A heavy robot's elbow turns on two short pins, one from each side, and each may carry a steady 41 kN across its axis while the joint swings 55° either way. Measured inward from the outer face of the arm's fork, the fork has a 100 mm bore from 0 to 58 mm, a lip seal for a 100 mm shaft lies at 82 to 94 mm with its lip towards the fork, and a tapered roller bearing of 80 mm bore sits at 94 to 123 mm, with a 0.5 mm shim on its outer side. A cap on the fork's face holds the pin in a 70 mm bore, 9 mm deep, presses it inward to set the bearing, and feeds grease at its centre. Needed: 200 a year.

Bearing and seal fix the two main diameters, so I check that they are strong enough. The load acts 50.5 mm inside the fork: 41 kN x 50.5 mm on a 100 mm section is 21 MPa. At the step to 80 mm the lever is 15 mm, which gives 12.5 MPa on the 79.4 mm that a relief groove leaves. Wear decides instead, so I use 42CrMo4, induction hardened where bearing and seal sit, then ground.

The shoulder is at 93.5 mm and pushes through the shim on the inner ring. A sharp corner with the 80 mm seat won't do, because grinding can't produce it: the wheel leaves a radius, and the shim would ride on it instead of lying flat. So the seat has a relief groove at the shoulder, 2 mm wide and 0.3 mm deep, in which the wheel runs out. The groove's own corner has a radius of 0.3 mm, no more than its depth, so it ends where the shim's 80 mm bore begins. The pin goes in against the seal's lip, so the shoulder starts with a cone, 2 mm deep and 4 mm long, that opens the lip instead of folding it.

In the fork the pin is 0.03 mm under the bore and slides by hand. Its outer end is an 8 mm long spigot, 0.09 mm over 70, pressed into the cap. A 6.8 mm hole runs right through and brings grease behind the bearing; its outer end is tapped M8.

CAD program (FreeCAD, mm):

```python
"""Elbow pin. z = 0 is the outer face of the arm's fork and z points outward, so depths measured inward are negative."""

import math

import FreeCAD as App
import Part
from FreeCAD import Vector

SLIP = 0.03
PRESS = 0.045
SHIM = 0.5
LIP_LEAD_IN = (2, 4)  # depth and length of the cone that takes a pin under a seal's lip
ELBOW_CAP_FACE = 206
ELBOW_BEARING_X = 83
ELBOW_BEARING = (80, 125, 29)
LARGE_SEAL = (100, 125, 12)

SPIGOT_R = 35
SPIGOT_LENGTH = 8
ELBOW_PIN_R = LARGE_SEAL[0] / 2 - SLIP / 2
ELBOW_PIN_SHOULDER = ELBOW_CAP_FACE - ELBOW_BEARING_X - ELBOW_BEARING[2] - SHIM
ELBOW_PIN_LENGTH = ELBOW_CAP_FACE - ELBOW_BEARING_X + 1
RELIEF_WIDTH, RELIEF_DEPTH = 2, 0.3  # the grinding wheel runs out in this groove; its corner's radius is no more than its depth, so the shim lies flat
RELIEF_R = ELBOW_BEARING[0] / 2 - RELIEF_DEPTH

seat_r = ELBOW_BEARING[0] / 2
spigot_r = SPIGOT_R + PRESS

# Bearing seat, up to the relief's rounded corner
seat = Part.makePolygon([
    Vector(0, 0, -ELBOW_PIN_LENGTH),
    Vector(seat_r - 1, 0, -ELBOW_PIN_LENGTH),
    Vector(seat_r, 0, -ELBOW_PIN_LENGTH + 1),
    Vector(seat_r, 0, -ELBOW_PIN_SHOULDER - RELIEF_WIDTH),
    Vector(RELIEF_R, 0, -ELBOW_PIN_SHOULDER - RELIEF_WIDTH),
    Vector(RELIEF_R, 0, -ELBOW_PIN_SHOULDER - RELIEF_DEPTH),
])
bulge = RELIEF_DEPTH * (1 - math.sqrt(0.5))
corner = Part.Arc(
    Vector(RELIEF_R, 0, -ELBOW_PIN_SHOULDER - RELIEF_DEPTH),
    Vector(RELIEF_R + bulge, 0, -ELBOW_PIN_SHOULDER - bulge),
    Vector(RELIEF_R + RELIEF_DEPTH, 0, -ELBOW_PIN_SHOULDER),
).toShape()
# Shoulder, seal surface and spigot, then back along the axis
head = Part.makePolygon([
    Vector(RELIEF_R + RELIEF_DEPTH, 0, -ELBOW_PIN_SHOULDER),
    Vector(ELBOW_PIN_R - LIP_LEAD_IN[0], 0, -ELBOW_PIN_SHOULDER),
    Vector(ELBOW_PIN_R, 0, -ELBOW_PIN_SHOULDER + LIP_LEAD_IN[1]),
    Vector(ELBOW_PIN_R, 0, -0.5),
    Vector(ELBOW_PIN_R - 0.5, 0, 0),
    Vector(spigot_r, 0, 0),
    Vector(spigot_r, 0, SPIGOT_LENGTH - 1),
    Vector(spigot_r - 1, 0, SPIGOT_LENGTH),
    Vector(0, 0, SPIGOT_LENGTH),
    Vector(0, 0, -ELBOW_PIN_LENGTH),
])
profile = Part.Face(Part.Wire(seat.Edges + [corner] + head.Edges))
piece = profile.revolve(Vector(0, 0, 0), Vector(0, 0, 1), 360)

# 6.8 bore right through, tapped M8 x 20 at the spigot's end
bore = Part.makeCylinder(6.8 / 2, ELBOW_PIN_LENGTH + SPIGOT_LENGTH + 2, Vector(0, 0, -ELBOW_PIN_LENGTH - 1))
thread = Part.makeCylinder(8 / 2, 20, Vector(0, 0, SPIGOT_LENGTH - 20))
sink = Part.makeCone(8 / 2, 8 / 2 + 0.5, 0.5, Vector(0, 0, SPIGOT_LENGTH - 0.5))
piece = piece.cut(bore).cut(thread).cut(sink)

result = piece
Part.show(result)
```
